Job: bridge two copper earth bars, and open for testing without any piece coming off. 3,000 a year, indoors.

Datum is the axis of the left M10 bolt, on the bars' centre line. The left bar ends at +15 mm and the right bar starts at +40 mm; both are 50 × 6 mm drawn flat with level tops. A second M10 bolt stands at +55 mm, sometimes a few millimetres farther. Both bolts have 20 mm washers and give 10 kN each. For opening they are slackened by one turn and stay in place.

The part must open toward the front, the −Y side, and end at least 8 mm clear of the right bar. At −35 mm stands a stud with a 16 mm hexagon nut, in any rotation; a cable lug lies on it, 8.4 mm above the bars. Another such nut is at +90 mm.

Shut, it carries 25 kA for one second and may warm by 70 K.

A flat link can turn on the left bolt and hook round the right one, so both bolts stay in. I punch it from 50 × 6 mm ETP copper, the bars' own stock. At 6 mm thick it passes 2.4 mm below the lug.

It runs from −18 to +70 mm, lapping the left bar by 33 mm and the right bar by 30 mm. The right slot opens to the rear edge. By the time the bolt reaches that edge it has moved 6 mm toward the pivot, so that side of the slot is flared by 15°. The slot's round end stops on the bolt when shut.

The pivot hole is 10.5 mm wide with 6 mm of float, to reach a bolt that stands too far out. The front left corner would sweep 31 mm and hit the nut, whose corner can come to 25.8 mm; cropped by 18 mm, the link sweeps 25 mm. With its left end at −15 mm, only 3.75 mm of copper would remain left of the pivot hole, less than the 6 mm thickness, so the punch would bulge the end and distort the hole. The end at −18 mm leaves 6.75 mm.

Between the laps 300 mm² warms by about 35 K; beside the open slot the rise is to be tested. Opened by 90°, it clears the right bar by 15 mm.

The model, in OpenSCAD:

```openscad
// Link. Turns on one bolt and hooks under the other.

$fn = 96;

THREAD_D = 10;
HOLE_D = 11;  // ISO 273 medium clearance
BAR_W = 50;
BAR_T = 6;
BAR_EDGE_R = 0.4;
END_MARGIN = 15;
GAP = 25;
LINK_SPAN = GAP + 2 * END_MARGIN;
LINK_END = 18;  // leaves more than BAR_T of copper beyond the pivot hole, for the punch
LINK_L = LINK_END + LINK_SPAN + END_MARGIN;
LINK_CROP = 18;
PIVOT_SLOT_W = 10.5;  // ISO 273 fine clearance
PIVOT_FLOAT = 6;
MOUTH_FLARE = 15;  // degrees

eps = 0.01;

module rounded_section(length) {
    offset(r = BAR_EDGE_R) offset(delta = -BAR_EDGE_R)
        square([length, BAR_T]);
}

// A length of the drawn copper; the shear rolls its ends over.
module cropped_flat(start, length) {
    intersection() {
        translate([start, 0, 0])
            rotate([90, 0, 0])
                linear_extrude(BAR_W + 2 * eps, center = true)
                    rounded_section(length);
        translate([start - eps, -BAR_W / 2, 0])
            rotate([90, 0, 90])
                linear_extrude(length + 2 * eps)
                    rounded_section(BAR_W);
    }
}

// The link's open slot, from y_out down its flared side, round its end and up its straight side.
function mouth_points(y_out) =
    let (
        r = HOLE_D / 2,
        y_centre = r - THREAD_D / 2,  // the slot's end stops on the bolt
        x = LINK_SPAN - r * cos(MOUTH_FLARE),
        y = y_centre - r * sin(MOUTH_FLARE),
        steps = 48,
        sweep = 180 - MOUTH_FLARE
    )
    concat(
        [[x - (y_out - y) * tan(MOUTH_FLARE), y_out]],
        [for (i = [0 : steps])
            let (a = 180 + MOUTH_FLARE + sweep * i / steps)
            [LINK_SPAN + r * cos(a), y_centre + r * sin(a)]],
        [[LINK_SPAN + r, y_out]]
    );

difference() {
    cropped_flat(-LINK_END, LINK_L);

    translate([0, 0, -eps])
        linear_extrude(BAR_T + 2 * eps) {
            // The open slot is flared so that the bolt leaves it on an arc.
            polygon(mouth_points(BAR_W / 2 + eps));

            // The slotted pivot hole lets the link reach bolts that stand too far apart.
            hull()
                for (x = [-PIVOT_FLOAT, 0])
                    translate([x, 0])
                        circle(d = PIVOT_SLOT_W);

            // The cropped corner swings past the nut at -35 mm.
            translate([-LINK_END, -BAR_W / 2])
                polygon([[-eps, -eps], [LINK_CROP + eps, -eps], [-eps, LINK_CROP + eps]]);
        }
}
```
